Rear bearing carrier of a servo motor, with an encoder mounted behind it. Zero is its front joint face, counting backwards on the shaft's axis.

- In front: a ring with a 58 H7 bore, 3.3 deep, and a flat face for an O-ring 62 x 1.5.
- Bearing 15 x 35 x 11, from -7 to 4, free to slide; behind it a wave washer, 1.7 high as fitted, pushes with 60 N. Load across: 205 N.
- A 12 mm shaft passes through.
- Four M4 cap screws, heads 7 across, clamp it at (-21.5, 35) and quarter turns; their heads seat at 3.
- Rear face at 8.5. On it: an encoder support with a 38 bore and an inward key, 2 wide and 1.8 deep, at 0°; three M3 screws on a 46 circle at 60°, 180° and 300°; a cover with M3 screws at (21, 35) and quarter turns, sealed by a foam gasket with a 66 bore.
- Outline: 79 wide cross, 51 arms.
- 30,000 a year.

Bearing and encoder must share one axis with the ring in front. So this is an A380 die casting whose register, joint face and bearing seat are turned in one chucking.

The register is 58 h6, 3 long. The bearing seat is 35 H6, which lets the outer ring slide, and lies in a boss with a 2.5 mm wall reaching forward to -7. Its floor is at 5.7, which leaves the wave washer its 1.7 mm. The shaft hole is 12.6, so only 0.3 mm is open round the shaft.

The O-ring's groove is 1.15 deep and squeezes the cord by 0.35 mm. It lies inside the clamping bolts, so water that follows a bolt stays outside.

Notches in the corners let the screw heads down to 3 mm. Pockets from both faces leave 3.5 mm webs, 2.35 mm under the O-ring's groove, with ribs that hold the encoder support's screws. A low rim of 37.8 centres the encoder support, and one notch takes its key.

CAD program (CadQuery, mm):

```python
"""Rear bracket."""

import math
import cadquery as cq

SEAT_FIT = (0, 0.016)
REGISTER_FIT = (-0.019, 0)
BODY, ARM, ARM_R, HOLLOW_R = 79, 51, 2, 5.8
BRACKET_Z = 86
GASKET_Z = 94.5
CAST_DRAFT = 1.5
STOCK, LEAD_IN, EDGE = 0.5, 0.5, 0.3
CORE_DRAFT = 3
POCKET_DRAFT = 4
M3 = 3
M4 = 4
CLEAR = {M3: 3.4, M4: 4.5}
TIE_AT, COVER_SCREW_AT = (-21.5, 35), (21, 35)
REAR_BEARING = (15, 21.4, 35, 11, 0.6, 6)  # 6202-2RS C3
REAR_BEARING_Z = 79
WAVE_Z = REAR_BEARING_Z + REAR_BEARING[3]
WAVE_H = 1.7
RIB_T = 3
SCREW_RIB_T = 6
MOULDED_FIT = 0.2
REGISTER_D = 58
SUPPORT_CIRCLE = 46
NOTCH_R, NOTCH_Z = 5.5, 89
REGISTER_H, REAR_BOSS_D, SHAFT_HOLE = 3, 40, 12.6
FRONT_POCKET, REAR_POCKET, BRACKET_WEB = (42.5, 53.5), (57, 66), 3.5
POCKET_R = 2
ORING_D = 62
GROOVE_W = 2.2
GROOVE_DEPTH = 1.15
SUPPORT_BORE = 38
SUPPORT_SEAT_H = 1.2
SUPPORT_NOTCH = (2.4, 3.2)


def rise(length, degrees):
    return length * math.tan(math.radians(degrees))


def fitted(size, limits):
    return size + sum(limits) / 2


def turned(point, degrees):
    c, s = math.cos(math.radians(degrees)), math.sin(math.radians(degrees))
    return point[0] * c - point[1] * s, point[0] * s + point[1] * c


def ring_of(point, count):
    return [turned(point, 360 * k / count) for k in range(count)]


TIE_SCREWS, COVER_SCREWS = ring_of(TIE_AT, 4), ring_of(COVER_SCREW_AT, 4)
BOARD_SCREWS = ring_of((-SUPPORT_CIRCLE / 2, 0), 3)
BRACKET_L = GASKET_Z - BRACKET_Z


def level(z):
    return cq.Workplane("XY", origin=(0, 0, z))


def cross(z, proud):
    """The body's section, grown all round by proud."""
    end, side = BODY / 2 + proud, ARM / 2 + proud
    r, hollow = ARM_R + proud, HOLLOW_R - proud
    outline = level(z).moveTo(end, r - side)
    for angle in (0, 90, 180, 270):
        outline = (
            outline.lineTo(*turned((end, side - r), angle))
            .tangentArcPoint(turned((end - r, side), angle), relative=False)
            .lineTo(*turned((side + hollow, side), angle))
            .tangentArcPoint(turned((side, side + hollow), angle), relative=False)
            .lineTo(*turned((side, end - r), angle))
            .tangentArcPoint(turned((side - r, end), angle), relative=False)
        )
    return outline.close().val()


def pocket(z, inset, inner_d, outer_d, angle, ribs):
    """Section of the pocket between the ribs at angle and angle + 60, shrunk all round by inset."""
    r = POCKET_R - inset

    def corner(radius, way, rib_angle, width, side):
        """Where a rounded corner meets the rib, and where it meets the ring."""
        across = width / 2 + POCKET_R
        along = math.sqrt(radius**2 - across**2)
        centre_angle = rib_angle + side * math.degrees(math.asin(across / radius))
        return (turned((along, side * (across - r)), rib_angle),
                turned((radius + way * r, 0), centre_angle))

    inner, outer = inner_d / 2 + POCKET_R, outer_d / 2 - POCKET_R
    rib_1, ring_1 = corner(inner, -1, angle, ribs[0], 1)
    rib_2, ring_2 = corner(outer, 1, angle, ribs[0], 1)
    rib_3, ring_3 = corner(outer, 1, angle + 60, ribs[1], -1)
    rib_4, ring_4 = corner(inner, -1, angle + 60, ribs[1], -1)
    return (
        level(z)
        .moveTo(*rib_1)
        .lineTo(*rib_2)
        .tangentArcPoint(ring_2, relative=False)
        .tangentArcPoint(ring_3, relative=False)
        .tangentArcPoint(rib_3, relative=False)
        .lineTo(*rib_4)
        .tangentArcPoint(ring_4, relative=False)
        .tangentArcPoint(ring_1, relative=False)
        .tangentArcPoint(rib_1, relative=False)
        .close()
        .val()
    )


def ribbed_pockets(mouth, floor, inner_d, outer_d, screw_angle, screw_rib=SCREW_RIB_T):
    """Six pockets in a ring; in the front face, every other rib between them carries a screw."""
    depth = abs(floor - mouth)
    solids = []
    for k in range(6):
        ribs = (screw_rib, RIB_T) if k % 2 == 0 else (RIB_T, screw_rib)
        where = (inner_d, outer_d, screw_angle + 60 * k, ribs)
        sections = [pocket(mouth, 0, *where), pocket(floor, rise(depth, POCKET_DRAFT), *where)]
        solids.append(cq.Solid.makeLoft(sections, True))
    return cq.Compound.makeCompound(solids)


def rounded_block(z, centre, length, width, r, height, taper):
    profile = cq.Sketch().rect(length, width).vertices().fillet(r)
    return level(z).center(*centre).placeSketch(profile).extrude(height, taper=taper)


boss, floor = REAR_BEARING_Z - BRACKET_Z, WAVE_Z + WAVE_H - BRACKET_Z
top, back = BRACKET_L + SUPPORT_SEAT_H, BRACKET_L + STOCK
notch_floor = NOTCH_Z - BRACKET_Z

bracket = cq.Workplane(
    obj=cq.Solid.makeLoft([cross(z, -rise(z + STOCK, CAST_DRAFT)) for z in (0, BRACKET_L)], True)
)

# Register, bearing boss and the seat of the board support
register = level(0).circle(fitted(REGISTER_D, REGISTER_FIT) / 2).extrude(-REGISTER_H).faces("<Z").chamfer(EDGE)
spigot = (
    level(BRACKET_L)
    .circle((SUPPORT_BORE - MOULDED_FIT) / 2)
    .extrude(SUPPORT_SEAT_H)
    .faces(">Z")
    .chamfer(EDGE)
)
bracket = bracket.union(register).union(level(0).circle(REAR_BOSS_D / 2).extrude(boss)).union(spigot)

# Bearing seat and shaft hole
bracket = (
    bracket.cut(level(boss).circle(fitted(REAR_BEARING[2], SEAT_FIT) / 2).extrude(floor - boss))
    .cut(level(boss).circle(SHAFT_HOLE / 2).extrude(top - boss + 1))
    .faces("<Z")
    .edges(cq.selectors.RadiusNthSelector(0))
    .chamfer(LEAD_IN)
)

# Notch for the key of the board support
key_l = SUPPORT_NOTCH[0] + 1.3
bracket = bracket.cut(
    rounded_block(
        back + SUPPORT_SEAT_H,
        (SUPPORT_BORE / 2 - SUPPORT_NOTCH[0] + key_l / 2, 0),
        key_l,
        SUPPORT_NOTCH[1],
        STOCK,
        -SUPPORT_SEAT_H - 2 * STOCK,
        POCKET_DRAFT,
    )
)

# Ribbed pockets in both faces
bracket = bracket.cut(
    ribbed_pockets(-REGISTER_H - STOCK, BRACKET_L - BRACKET_WEB, *FRONT_POCKET, 180)
).cut(ribbed_pockets(back, BRACKET_WEB, *REAR_POCKET, 30, RIB_T))
for z in (BRACKET_WEB, BRACKET_L - BRACKET_WEB):
    bracket = bracket.faces("|Z").filter(lambda f: abs(f.Center().z - z) < 0.01).edges().fillet(1)

# Notches for the heads of the tie bolts, and their holes
notch = rounded_block(
    back,
    (TIE_AT[0] - NOTCH_R, TIE_AT[1] + NOTCH_R),
    4 * NOTCH_R,
    4 * NOTCH_R,
    NOTCH_R,
    notch_floor - back,
    CORE_DRAFT,
)
for k in range(4):
    bracket = bracket.cut(notch.rotate((0, 0, 0), (0, 0, 1), 90 * k))
bracket = bracket.cut(
    level(-STOCK)
    .pushPoints(TIE_SCREWS)
    .circle(CLEAR[M4] / 2 + rise(notch_floor + STOCK, CORE_DRAFT))
    .extrude(notch_floor + STOCK, taper=CORE_DRAFT)
)

# O-ring groove
bracket = bracket.cut(level(0).circle(ORING_D / 2 + GROOVE_W).circle(ORING_D / 2).extrude(GROOVE_DEPTH))

# Threads for the cover and the encoder board
bracket = bracket.copyWorkplane(level(top)).pushPoints(COVER_SCREWS + BOARD_SCREWS).hole(M3)

result = bracket
```
